- Joins a leg's motor, ball screw, barrel and foot joint, and passes 18 kN peak from the screw's bearings to the joint below.
- Datum: the screw's axis at the foot joint's seat.
- Seat: 20 mm pilot, four M8 on a 72 mm square.
- At 125 mm up: barrel with four M8 tie rods on an 88 mm square; bearing carrier with 62 mm spigot, 105 mm flange, four M8 on an 82 mm circle.
- Motor axis: 159.3 mm aside. Flange 110 mm square, seated 115 mm up; pilot 95 x 3 mm; four M8 on a 92 mm square. It slides ±5 mm to tighten the belt and lifts out with its 66 mm pulley.
- The motor's screws end in a steel plate, 108 mm square and 8 mm thick, with its top 100 mm up. An M5 screw draws it outward.
- A belt loop 95 mm across runs between 60 and 90 mm up. It is changed from the side, under screwed covers.
- 120 a year.

I mill it from a block of 6061-T6, which needs no pattern at this volume and holds all the seats in one piece: 306 x 120 x 125 mm.

A window right through from side to side lets the belt in. It leaves a 22 mm floor and a 25 mm roof, deep enough for the M8 threads. It runs to 228 mm because the motor's plate reaches 218 mm when slid out.

Most of the load goes down the wall beside the screw, so that one is 16 mm thick and the far one 10 mm. If it worked alone, it would see 18,000 × 60 / 5,120 plus 9, or 220 MPa at peak. That is close to the alloy's yield, but the far wall takes a share, and the rated load is half.

The motor sits in a pocket 10 mm deep. Its screw holes, pilot and pulley opening are slots, 10 mm longer than wide. Each side has six M5 threads for its cover.

CAD program (CadQuery, mm):

```python
"""Belt housing."""

from math import cos, pi, radians, sin, sqrt
import cadquery as cq

EDGE_BREAK = 0.3  # on the open cut edges of pieces that are too large to tumble
YOKE_PILOT_D = 20
FOOT_PITCH = 72
BELT_PITCH = 8
BELT_TEETH = 70
SCREW_TEETH = 36
MOTOR_TEETH = 24
BIG_R, SMALL_R = SCREW_TEETH * BELT_PITCH / (2 * pi), MOTOR_TEETH * BELT_PITCH / (2 * pi)
FREE_BELT = (BELT_TEETH * BELT_PITCH - pi * (BIG_R + SMALL_R)) / 4
MOTOR_X = FREE_BELT + sqrt(FREE_BELT**2 - (BIG_R - SMALL_R) ** 2 / 2)
HOUSE_BACK, HOUSE_FRONT, HOUSE_W, HOUSE_H = -68, 238, 120, 125
FLOOR_T, ROOF_T, WINDOW_BACK, WINDOW_FRONT, WINDOW_R = 22, 25, -52, 228, 9
ADJUST, MOTOR_SUNK, PULLEY_SLOT = 5, 10, 70  # the motor slides this far each way in its pocket, and lifts out with its pulley
SLIDE_T = 8
COVER_EDGE = 10
COVER_HOLES = [(x, z) for x in (HOUSE_BACK + COVER_EDGE, (HOUSE_BACK + HOUSE_FRONT) / 2, HOUSE_FRONT - COVER_EDGE) for z in (COVER_EDGE, HOUSE_H - COVER_EDGE)]
MOTOR_W = 110
MOTOR_FLANGE_R = 7
MOTOR_PITCH = 92
MOTOR_PILOT_D = 95
MOTOR_PILOT_L = 3
LOBE_PITCH = 88
CARRIER_SPIGOT_D = 62
CARRIER_PCD = 82
CLEAR = {3: 3.2, 4: 4.5, 5: 5.5, 6: 6.6, 8: 9, 10: 11}


def square(pitch, x=0):
    return [(x + i * pitch / 2, j * pitch / 2) for i, j in ((1, 1), (-1, 1), (-1, -1), (1, -1))]


def ring(pcd, angles, x=0, y=0):
    return [(x + pcd / 2 * cos(radians(a)), y + pcd / 2 * sin(radians(a))) for a in angles]


CARRIER_SCREWS = ring(CARRIER_PCD, (0, 90, 180, 270))


def tapped_hole(d, depth):
    """A blind hole from y = 0 down, with the drill's point."""
    return (
        cq.Workplane("XY")
        .polyline([(0, 0), (d / 2, 0), (d / 2, -depth), (0.84 * d / 2, -depth), (0, -depth - 0.25 * d)])
        .close()
        .revolve(360, (0, 0, 0), (0, 1, 0))
    )


def window():
    """Seen along y: x, and the height above the housing's underside."""
    return (
        cq.Workplane("XZ")
        .center((WINDOW_BACK + WINDOW_FRONT) / 2, (FLOOR_T + HOUSE_H - ROOF_T) / 2)
        .rect(WINDOW_FRONT - WINDOW_BACK, HOUSE_H - FLOOR_T - ROOF_T)
        .extrude(HOUSE_W, both=True)
        .edges("|Y")
        .fillet(WINDOW_R)
    )


def motor_pocket():
    return (
        cq.Workplane("XY", origin=(MOTOR_X, 0, HOUSE_H))
        .rect(MOTOR_W + 1 + 2 * ADJUST, MOTOR_W + 1)
        .extrude(-MOTOR_SUNK)
        .edges("|Z")
        .fillet(MOTOR_FLANGE_R)
    )


PILOT_SLOT, PILOT_DEPTH = MOTOR_PILOT_D + 0.2, MOTOR_SUNK + MOTOR_PILOT_L + 1
TENSION_Z = HOUSE_H - ROOF_T - SLIDE_T / 2
COVER_TAP = 13

pocket_rim = cq.selectors.BoxSelector(
    (MOTOR_X - MOTOR_W / 2 - ADJUST - 2, -MOTOR_W / 2 - 2, HOUSE_H - 0.1),
    (MOTOR_X + MOTOR_W / 2 + ADJUST + 2, MOTOR_W / 2 + 2, HOUSE_H + 0.1),
    boundingbox=True,
)
house = (
    cq.Workplane("XY", origin=(HOUSE_BACK, 0, 0))
    .box(HOUSE_FRONT - HOUSE_BACK, HOUSE_W, HOUSE_H, centered=(False, True, False))
    .edges()
    .chamfer(EDGE_BREAK)
    .cut(motor_pocket())
    .edges(pocket_rim)
    .chamfer(EDGE_BREAK)
    .cut(window())
)

# roof: motor, tie rods, bearing carrier
house = (
    house.faces(">Z")
    .workplane(origin=(0, 0, HOUSE_H))
    .pushPoints([(MOTOR_X, 0)])
    .slot2D(2 * ADJUST + PULLEY_SLOT, PULLEY_SLOT)
    .pushPoints(square(MOTOR_PITCH, MOTOR_X))
    .slot2D(2 * ADJUST + CLEAR[8], CLEAR[8])
    .pushPoints(square(LOBE_PITCH) + CARRIER_SCREWS)
    .circle(8 / 2)
    .cutBlind(-ROOF_T - 3)
    .faces(">Z")
    .workplane(origin=(0, 0, HOUSE_H))
    .pushPoints([(MOTOR_X, 0)])
    .slot2D(2 * ADJUST + PILOT_SLOT, PILOT_SLOT)
    .cutBlind(-PILOT_DEPTH)
    .faces(">Z")
    .workplane(origin=(0, 0, HOUSE_H))
    .pushPoints([(0, 0)])
    .cskHole(CARRIER_SPIGOT_D, CARRIER_SPIGOT_D + 1.6, 90, ROOF_T + 1)
    .faces(">X")
    .workplane(origin=(HOUSE_FRONT, 0, TENSION_Z))
    .pushPoints([(0, 0)])
    .hole(CLEAR[5], HOUSE_FRONT - WINDOW_FRONT + WINDOW_R)
)

# floor: the yoke
house = (
    house.faces("<Z")
    .workplane(origin=(0, 0, 0))
    .pushPoints(square(FOOT_PITCH))
    .hole(8, FLOOR_T + 1)
    .faces("<Z")
    .workplane(origin=(0, 0, 0))
    .pushPoints([(0, 0)])
    .cskHole(YOKE_PILOT_D, YOKE_PILOT_D + 1.6, 90, FLOOR_T + 1)
)

for x, z in COVER_HOLES:
    tap = tapped_hole(5, COVER_TAP).translate((x, HOUSE_W / 2, z))
    house = house.cut(tap).cut(tap.mirror("XZ"))

result = house
```
